Inside a robot finger, a small gearmotor turns a lead screw, and this housing joins motor and screw bearings into one unit that rocks in the finger as the joint bends. Measured forward from the motor's face: the 8 mm motor lies behind it and has a 6.5 x 0.5 threaded nose 1.6 mm long; a 6 mm thrust bearing, the screw's collar and a shim fill 1.6 to 5.5; the screw's 3 mm journal then runs in a bush of 4.2 mm outside diameter; and two 3 mm trunnion pins from the finger's walls hold the unit 17 mm behind the face. The screw loads it with up to 255 N, pushing or pulling; the side walls stand 11.4 mm apart and the back wall comes within 4.3 mm of the screw's axis. We need 1,000 a year for dry indoor use.

Bearing seat, nose thread and bush hole must share one axis, so they are turned in one chucking from 7075-T6 bar. The nose thread's core is the bearing's seat, so the stack goes in from behind and the motor closes it. A 1 mm front wall carries the bush.

The trunnions lie beside the motor, where a full sleeve 11 mm across would hit the back wall. I mill the sleeve away to two cheeks, 6 mm wide, on the sides where there is room. The head is only 8.2 mm across, and the disc that joins it to the cheeks is crowned to 4.15 mm from the axis.

At a trunnion hole each cheek keeps 3 mm of width and about 1.45 mm of thickness. The load gives 255 / (2 × 3 × 1.45) = 29 MPa there. The cheeks run 2.5 mm past the trunnion axis, which leaves 1 mm of metal behind each hole. The trunnion holes are drilled in a jig.

The part in FreeCAD (millimetres):

```python
"""Small drive housing."""

import math
import FreeCAD as App
import Part
from FreeCAD import Vector

SLIP = 0.01  # play of a pin in the piece that it only locates, and of a bearing in its seat
PILOT = 0.05  # play of a spigot, hexagon or tang
LEAD_IN = 0.3
JOURNAL, BEARING, HEIGHT, HEAD, HOUSING, MOTOR, NOSE = 3, 6, 2.8, 8.2, 11, 8, 6.5
COLLAR, NOSE_WALL, NOSE_BUSH = 0.8, 1, 1.2  # the collar; the housing's front wall, and how much larger than the journal its bush is
NOSE_LENGTH = 1.6
SHIM = 0.3
FORK_REACH, FORK_END, FORK_HALF, FORK_DISC = 17, 2.5, 3, 1.5  # a drive in a link hangs on two cheeks, which reach back along its motor to the trunnions
TRUNNION_D = 3

seat_floor = NOSE_LENGTH + SHIM + COLLAR + HEIGHT
drive_front = seat_floor + NOSE_WALL
FAR = 60


def turned(points):
    """Solid of revolution about Z from (r, z) points."""
    section = Part.makePolygon([Vector(0, r, z) for r, z in points + points[:1]])
    return Part.Face(section).revolve(Vector(0, 0, 0), Vector(0, 0, 1), 360)


def drive_bore():
    """Seat of a drive's bearings, with the front wall at their far end and the thread of the motor's nose."""
    seat, through, nose = (BEARING + SLIP) / 2, (JOURNAL + NOSE_BUSH) / 2, NOSE / 2
    thread_end, end = NOSE_LENGTH + 0.1, seat_floor
    return [(0, 0), (nose + 0.1, 0), (nose, 0.1), (nose, thread_end), (seat, thread_end), (seat, end), (through, end), (through, end + 2), (0, end + 2)]


def housing_profile():
    front, head, outside, bore, end = drive_front, HEAD / 2, HOUSING / 2, MOTOR / 2 + PILOT, -FORK_REACH - FORK_END
    return [(0, 0), (bore, 0), (bore, end), (outside - LEAD_IN, end), (outside, end + LEAD_IN), (outside, FORK_DISC), (head, FORK_DISC), (head, front - LEAD_IN), (head - LEAD_IN, front), (0, front)]


part = turned(housing_profile())
part = part.cut(turned(drive_bore()))

# of the sleeve round the motor, two cheeks are left, on a disc that rises only 0.05 above the head
corner = math.sqrt((HOUSING / 2) ** 2 - FORK_HALF ** 2)
left, right = Vector(-corner, FORK_HALF, 0), Vector(corner, FORK_HALF, 0)
arc = Part.Arc(left, Vector(0, HEAD / 2 + PILOT, 0), right).toShape()
outline = Part.makePolygon([right, Vector(FAR, FORK_HALF, 0), Vector(0, FAR, 0), Vector(-FAR, FORK_HALF, 0), left])
crown = Part.Face(Part.Wire([arc] + outline.Edges)).extrude(Vector(0, 0, FORK_DISC))
part = part.cut(crown)
part = part.cut(crown.mirror(Vector(0, 0, 0), Vector(0, 1, 0)))
for y in (FORK_HALF, -FORK_HALF - FAR):
    part = part.cut(Part.makeBox(2 * FAR, FAR, FAR, Vector(-FAR, y, -FAR)))

trunnions = Part.makeCylinder(TRUNNION_D / 2, 2 * FAR, Vector(-FAR, 0, -FORK_REACH), Vector(1, 0, 0))
part = part.cut(trunnions)

result = part.removeSplitter()
Part.show(result)
```
